This part sets the hip and shoulder positions of a 1.3 kg walking robot. Zero is midway between the hip shafts (x = ±31 mm); heights run upward.

In front:
- Hip servos: rear faces in one plane, M2 threads at x = ±5.5 and ±37.5, heights ±6.5.
- Side plates: M2 threads at x = ±34.5, heights 57 and 86.5; a 2.3 mm hole and slot at x = ±33.7, heights 63.5 and 79.5.
- Deck, beyond a bend: M2 threads at x = ±17, height 14.5.

Behind:
- Leg brackets swing 3.5 mm behind the servo faces, on 5.7 mm bushes at the shafts. A 2.9 mm gauge pin enters 9.5 mm below each.
- Circuit board: nylon M2 studs at x = ±23, heights 33 and 75.
- Cover: M2 screws at x = ±27.5, height 20; its two upper screws pass through this plate into the side plates' threads at height 86.5.

Passing through: a 15.5 x 8.1 mm battery connector at x = 13.5, height 44.2; two 12.7 mm cable bushes at x = ±32, height 45.

Above: a top plate, its underside at height 92.5.

Hip torque is 0.73 N m. Quantity: 1,000 yearly.

The hip holes and the side plates' pegs are punched into one flat sheet, so no bend of this plate comes between hips and shoulders. I choose 5052 aluminium, 1.5 mm thick. That leaves 2 mm to the swinging brackets, enough for screw heads 0.9 mm high.

Four 2.0 mm pegs, half-sheared from the sheet, enter the side plates' holes and slots. The side plates' screws then only clamp, through 2.4 mm holes. The deck's holes are upright slots of 3.4 x 2.6 mm, since its threads lie beyond a bend.

The cover's threads and the two lower board threads have collars, 0.8 mm high on the inside. The upper two are plain, because the sheet outlasts nylon studs. The gauge holes break out at the lower edge as notches.

The largest windows are 46 x 18 mm, and the battery connector passes through one of them. The others save weight.

The part in CadQuery (millimetres):

```python
"""Back plate. Its outside is z = 0, y is the height, and +z points forward. The board's two upper standoffs have no collars; the plain sheet's thread outlasts their nylon studs."""

import cadquery as cq

SERVO_L, SERVO_W = 38, 19
NEAR, FAR = SERVO_W / 2, SERVO_L - SERVO_W / 2
SERVO_TOP = 17.5
HOLE_IN = 3
NEAR_HOLES = [(HOLE_IN - NEAR, side * (NEAR - HOLE_IN)) for side in (-1, 1)]
FAR_HOLES = [(FAR - HOLE_IN, side * (NEAR - HOLE_IN)) for side in (-1, 1)]
LEAD_IN = 0.3
M2 = 2
M2_CLEAR = 2.2
M2_WIDE = 2.4
COLLAR_H = 0.8  # drawn out round each tapped hole in sheet
PEG_D = 2
PEG_H = 0.8
PEG_AT = 4.3
FRAME_SLOT = (3.4, 2.6)
FRAME_GAP = 0.4  # the top plate stands clear of this plate's upper edge
PIVOT_D = 6
SHEET = 1.5
BEND_R = 1.5
BEND = SHEET + BEND_R
SPAN_IN = 47
INNER = SPAN_IN / 2
GAUGE_D, GAUGE_AT = 3, 9.5
HIP_X = 31
SHOULDER_X = 45.5
TOP = 94
SIDE_X = SHOULDER_X - INNER + SERVO_TOP + SHEET
WAIST_Z = 48
BELLY_X, BELLY_Z = 45.5, 15
FRAME_SCREW_X = 34.5
FRAME_SCREW_Z = (57, 86.5)
SIDE_PEG_Z = (63.5, 79.5)
DECK_SCREW_Z = 14.5
DECK_SCREW_X = 17
BACK_WINDOWS = [(0, 44.2, 46, 18), (0, 66, 46, 18), (0, 84, 46, 10), (0, 26, 36, 10), (-17, 0, 14, 10), (17, 0, 14, 10)]
WIRE_X = 32
WIRE_Z = 45
WIRE_BUSH_D = 12.7
WAIST_SCREWS, YOKE_SCREWS = ([(s * FRAME_SCREW_X, z) for s in (-1, 1)] for z in FRAME_SCREW_Z)
DECK_SCREWS = [(s * DECK_SCREW_X, DECK_SCREW_Z) for s in (-1, 1)]
REAR_SCREWS = [(-27.5, 20), (27.5, 20)]
BOARD_Z = 54
BOARD_HOLES = (46, 42)


def both_sides(half):
    """Corners on the +x side, followed by their mirror images."""
    return half + [(-x, y) for x, y in half[::-1]]


def grid(size):
    return [(x * size[0] / 2, y * size[1] / 2) for x in (-1, 1) for y in (-1, 1)]


HIP_SERVO_HOLES = [(s * (HIP_X - x), y) for s in (-1, 1) for x, y in NEAR_HOLES + FAR_HOLES]
BOARD_SCREWS = [(x, BOARD_Z + z) for x, z in grid(BOARD_HOLES)]
PLAIN_THREADS = [(x, z) for x, z in BOARD_SCREWS if z > BOARD_Z]
WIRE_BUSHES = [(s * WIRE_X, WIRE_Z) for s in (-1, 1)]
PEG_X = SIDE_X - BEND - PEG_AT
BACK_PEGS = [(s * PEG_X, z) for s in (-1, 1) for z in SIDE_PEG_Z]

half, tapped = HIP_X + NEAR, BOARD_SCREWS + REAR_SCREWS

plate = (
    cq.Workplane("XY")
    .polyline(both_sides([(half, -NEAR), (half, BELLY_Z + 1), (BELLY_X, BELLY_Z + 6), (SIDE_X, WAIST_Z), (SIDE_X, TOP - SHEET - FRAME_GAP)]))
    .close()
    .extrude(SHEET)
    .edges("|Z and (<Y or >Y or <X or >X)")
    .fillet(2)
)

for spots, diameter in (
    ([(-HIP_X, 0), (HIP_X, 0)], PIVOT_D),
    ([(-HIP_X, -GAUGE_AT), (HIP_X, -GAUGE_AT)], GAUGE_D),
    (HIP_SERVO_HOLES, M2_CLEAR),
    (WAIST_SCREWS + YOKE_SCREWS, M2_WIDE),
    (tapped, M2),
    (WIRE_BUSHES, WIRE_BUSH_D),
):
    plate = plate.cut(cq.Workplane("XY").pushPoints(spots).circle(diameter / 2).extrude(SHEET))

plate = plate.cut(cq.Workplane("XY").pushPoints(DECK_SCREWS).slot2D(*FRAME_SLOT, 90).extrude(SHEET))
for x, y, length, width in BACK_WINDOWS:
    plate = plate.cut(cq.Workplane("XY").center(x, y).slot2D(length, width).extrude(SHEET))

# The collars are drawn out of the panel, so that an M2 thread in it is more than a diameter long.
collars = (
    cq.Workplane("XY", origin=(0, 0, SHEET))
    .pushPoints([spot for spot in tapped if spot not in PLAIN_THREADS])
    .circle((M2 + SHEET) / 2)
    .circle(M2 / 2)
    .extrude(COLLAR_H)
)

# Each peg has a rolled edge that leads it in, and leaves a pit behind it.
pegs = (
    cq.Workplane("XY", origin=(0, 0, SHEET))
    .pushPoints(BACK_PEGS)
    .circle(PEG_D / 2)
    .extrude(PEG_H)
    .faces(">Z")
    .edges()
    .chamfer(LEAD_IN)
)
pits = cq.Workplane("XY").pushPoints(BACK_PEGS).circle(PEG_D / 2).extrude(PEG_H)

result = plate.union(collars).union(pegs).cut(pits)
```
